- Sixty a year, for a humanoid's waist: it stands on the pelvis and carries the cross on which the trunk bows and leans.
- Datum: cross centre; front is −y, z up.
- Pelvis: flat top at z −39, x ±58, y −30 to 42, with a cable shaft open at x ±42, y −20 to 32.
- Cross: 29.8 mm square, 18 mm thick, on two 8 mm pins along x. Their bushes are 10 mm outside, 8.5 mm long behind a 1 mm collar facing the cross. Two more pins, along y, carry the lean; their heads are 13 mm across, end 30.4 mm from the centre and swing with the bow.
- Bow stop: the trunk's flat tongue lies 22.5 mm above the centre when upright. At 46.5° of bow it must land on two rubber pads, 20 × 16 × 10 mm, side by side 1 mm apart, 45 mm from the axis.
- Rod ends swing past behind: stay in front of y 40.
- Loads: 156 N m of twist through the cross; 163 N m into the pads.

Twist is the hard case. The two cheeks stand 40.5 mm apart between centres, so 156 N m puts 3.9 kN fore and aft on each. At the root, 27 mm below the pins, an 8.5 × 22 mm section sees 3,850 × 27 / 686 = 152 MPa. That is comfortable for 7075, and at 60 a year the piece is milled from solid.

The plate is 122 mm wide and 7 mm thick. It bridges the cable shaft, so a boss 70 × 56 mm adds 5 mm under the cheeks. Six M5 screws stand at x ±54, outside the shaft, with two dowels between them. The rear edge stops at y 39 for the rod ends.

In front, a block 34 mm wide rises to a face sloped at 46.5°, so the tongue lands flat on both pads. They push with 163 / 0.045 = 3.6 kN, and the block carries that down into the plate's root.

The cross's front pin dips toward the boss in a bow. Over a flat boss its head would be only 0.9 mm clear when the tongue lands, and would strike 3.2° further on, with the pads squeezed by 2.5 mm. Rubber of 70 Shore A gives that much at about 1.5 kN, so the pin would take the rest of the push. The boss therefore has a pocket 2 mm deep under that head, x ±9 and y −20 to −4. The head then stays clear up to 58° of bow, which is further than the pads can give.

The part in CadQuery (millimetres):

```python
"""Waist yoke."""

import math
import cadquery as cq

HIP_PITCH_Z = 917
WAIST_Z = 1036
SLIP = 0.05
CLEARANCE = {2: 2.4, 2.5: 2.9, 3: 3.4, 4: 4.5, 5: 5.5, 6: 6.6, 8: 9}
FRAME_DOWEL = 4
PAD_L = 20
PAD_T = 10
LUG_IN = 16
LUG_OUT = 24.5
BUSH_D = 10
PELVIS_TOP = 80
PELVIS_TOP_Y = (-30, 42)
YOKE_HALF, YOKE_T, YOKE_BOSS, YOKE_SCREW_X, YOKE_SCREW_Y = 61, 7, (35, 28, 5), 54, (-20, 6, 32)
YOKE_DOWEL_Y = (-7, 19)
YOKE_BACK = 39  # the rod ends pass behind it when the waist leans and bends back
YOKE_POCKET = (9, -20, -4, 2)  # half width, from, to, depth; the head of the cross's front pin dips into it as the pads give
WAIST_TOUCH, WAIST_TONGUE, WAIST_PAD_Y = 46.5, (17, -56), -45  # the fork's tongue meets two pads on the yoke at this bow; half width and end
WAIST_DISC_Z = 22.5
WAIST_CHEEK_R = 11


def sin(degrees):
    return math.sin(math.radians(degrees))


def cos(degrees):
    return math.cos(math.radians(degrees))


def swung(u, v, angle):
    """A corner of a sketch, turned about its origin."""
    return u * cos(angle) - v * sin(angle), u * sin(angle) + v * cos(angle)


def block(half, y0, y1, z, height):
    """A block across the middle, standing on level z."""
    return cq.Workplane("XY", origin=(0, y0, z)).box(2 * half, y1 - y0, height, centered=(True, False, False))


def blend(body, y0, y1, radius):
    """Rounds the inside corners beside the tongue for the cutter."""
    half = WAIST_TONGUE[0]
    corners = cq.selectors.BoxSelector((-half - 1, y0, -100), (half + 1, y1, 100))
    return body.edges("|Z").edges(corners).fillet(radius)


YOKE_Z = HIP_PITCH_Z + PELVIS_TOP - WAIST_Z
YOKE_SCREWS = [(s * YOKE_SCREW_X, y) for s in (1, -1) for y in YOKE_SCREW_Y]
YOKE_DOWELS = [(s * YOKE_SCREW_X, y) for s, y in zip((1, -1), YOKE_DOWEL_Y)]


def make_waist_yoke():
    top, half = YOKE_Z + YOKE_T, WAIST_TONGUE[0]
    crest, toe = (swung(WAIST_PAD_Y + s * (PAD_L / 2 + 1), WAIST_DISC_Z - PAD_T, WAIST_TOUCH) for s in (1, -1))

    plate = block(YOKE_HALF, PELVIS_TOP_Y[0], YOKE_BACK, YOKE_Z, YOKE_T).edges("|Z").fillet(6)
    plate = plate.union(block(half, crest[0] - 10, 0, YOKE_Z, YOKE_T))
    plate = blend(plate, PELVIS_TOP_Y[0] - 1, PELVIS_TOP_Y[0] + 1, 8.5)

    boss = (
        cq.Workplane("XY", origin=(0, 0, top))
        .slot2D(2 * YOKE_BOSS[0], 2 * YOKE_BOSS[1])
        .extrude(YOKE_BOSS[2])
        .union(block(half, crest[0] - 6, 0, top, YOKE_BOSS[2]))
    )
    boss = blend(boss, -YOKE_BOSS[1], -YOKE_BOSS[1] + 4, 8.5)

    wide, fore, aft, deep = YOKE_POCKET
    pocket = block(wide, fore, aft, top + YOKE_BOSS[2] - deep, deep).edges("|Z").fillet(6.5)

    # the pads' seat; their push runs through the plate's root
    seat = (
        cq.Workplane("YZ")
        .polyline([crest, toe, (toe[0], YOKE_Z), (crest[0], YOKE_Z)])
        .close()
        .extrude(half, both=True)
    )

    cheek = (
        cq.Workplane("YZ", origin=(LUG_IN, 0, 0))
        .moveTo(-WAIST_CHEEK_R, top)
        .lineTo(WAIST_CHEEK_R, top)
        .lineTo(WAIST_CHEEK_R, 0)
        .threePointArc((0, WAIST_CHEEK_R), (-WAIST_CHEEK_R, 0))
        .close()
        .extrude(LUG_OUT - LUG_IN)
    )
    bush_seats = cq.Workplane("YZ").circle(BUSH_D / 2).extrude(LUG_OUT, both=True)

    yoke = (
        plate.union(boss)
        .cut(pocket)
        .union(seat)
        .union(cheek)
        .union(cheek.mirror("YZ"))
        .cut(bush_seats)
    )
    face = cq.Workplane("XY", origin=(0, 0, top))
    yoke = yoke.copyWorkplane(face).pushPoints(YOKE_SCREWS).hole(CLEARANCE[5])
    return yoke.copyWorkplane(face).pushPoints(YOKE_DOWELS).hole(FRAME_DOWEL + SLIP)


result = make_waist_yoke()
```
